The left base rail of a wheeled walking trainer is a dark steel tube, 50 wide and 30 high. We need a cover for its top and its outer (left) side. Datum: the middle of the rail's top face at its front end, with sizes in mm toward the rear.

A nose cap sits on your part from 101 to 201. Two of its four 4.2 mm screws come up through the rail at 151, 16 to each side of the middle; the other two, at 96, pass ahead of your part. A tail cap begins at 1,251. Near the rear a foot box crosses the rail; its end cap comes down to 1 above the rail's top. The inner side must stay open for the cross member. More of the rail's side should be hidden toward the rear.

Shoes knock it, hands touch its edges, and it is wiped with disinfectant. It carries no load. 100 a year.

This is a long, unloaded skin under a foot box with only 1 mm of room, so thin sheet suits it. I take 1 mm 5052 aluminium, laser-cut and folded once, then powder coated. The bare sheet already fills the room under the box's end cap: two coats of about 0.07 mm and 0.1 mm of glue bring it to 1.24 mm, which is 0.24 mm too thick. So I ask the end cap's designer to raise its underside by 0.5 mm, to 1.5 mm above the rail's top. The cover needs that change to fit, and then has 0.26 mm to spare. Steel would weigh about three times as much and rust where shoes chip the paint.

The cover is 1,150 mm long and runs from the front of the nose cap's seat to the tail cap. The top lies across the whole 50 mm of the rail. One fold with a 2 mm inner radius turns it down the outer side; the inner edge has no skirt, so the cross member stays free. The skirt is 8 mm deep in front and deepens in a straight line to 29 mm, which stops 1 mm above the rail's underside.

Two 4.5 mm holes pass the nose cap's two rear screws, which also pin the front end. A thin layer of glue can hold the rest, as the box leaves no room for thick tape. The cut edges are broken by 0.2 mm, for hands and for the coating.

The part in CadQuery (millimetres):

```python
"""Rail cover left. x points to the left, y to the rear, z up; the origin is on the middle line of the rail's top face, 551 behind its front end."""

import cadquery as cq

CLEAR = {3: 3.4, 4: 4.5, 5: 5.5, 6: 6.6, 8: 9, 10: 11}
SHEET_T = 1
EDGE_BREAK = 0.2
RAIL = (50, 30, 3, 5)  # width, height, wall, corner
NOSE_Y = (-555, -450, -350)
NOSE_SCREWS = [(x, y) for y in (-455, -400) for x in (-16, 16)]  # from below
TAIL_Y = (700, 732)
SKIRT = (8, 29, 560)  # depth of the rail cover's skirt in front, at the rear, and where it reaches that
BEND = 2  # inner radius

edge, t = EDGE_BREAK, SHEET_T
inner = RAIL[0] / 2
out = inner + t

# top and skirt, bent from one sheet
cover = (
    cq.Workplane("XZ", origin=(0, NOSE_Y[1], 0))
    .moveTo(-inner, t)
    .lineTo(inner - BEND, t)
    .tangentArcPoint((out, -BEND), relative=False)
    .lineTo(out, -SKIRT[1])
    .lineTo(inner, -SKIRT[1])
    .lineTo(inner, -BEND)
    .tangentArcPoint((inner - BEND, 0), relative=False)
    .lineTo(-inner, 0)
    .close()
    .extrude(NOSE_Y[1] - TAIL_Y[0])
)

# the skirt gets deeper towards the rear
slope = (
    cq.Workplane("YZ", origin=(inner - t / 2, 0, 0))
    .polyline([(NOSE_Y[1], -SKIRT[0]), (SKIRT[2], -SKIRT[1]), (NOSE_Y[1], -SKIRT[1])])
    .close()
    .extrude(2 * t)
)
cover = cover.cut(slope)

# break the outline on both sides of the sheet, but not the corners across its thickness
cover = (
    cover.edges("(not |Y) or <X or <Z")
    .filter(lambda e: e.Length() > 1.5 * t)
    .chamfer(edge)
)

screw_holes = (
    cq.Workplane("XY")
    .pushPoints(NOSE_SCREWS[2:])
    .circle(CLEAR[4] / 2)
    .extrude(t)
)

result = cover.cut(screw_holes)
```
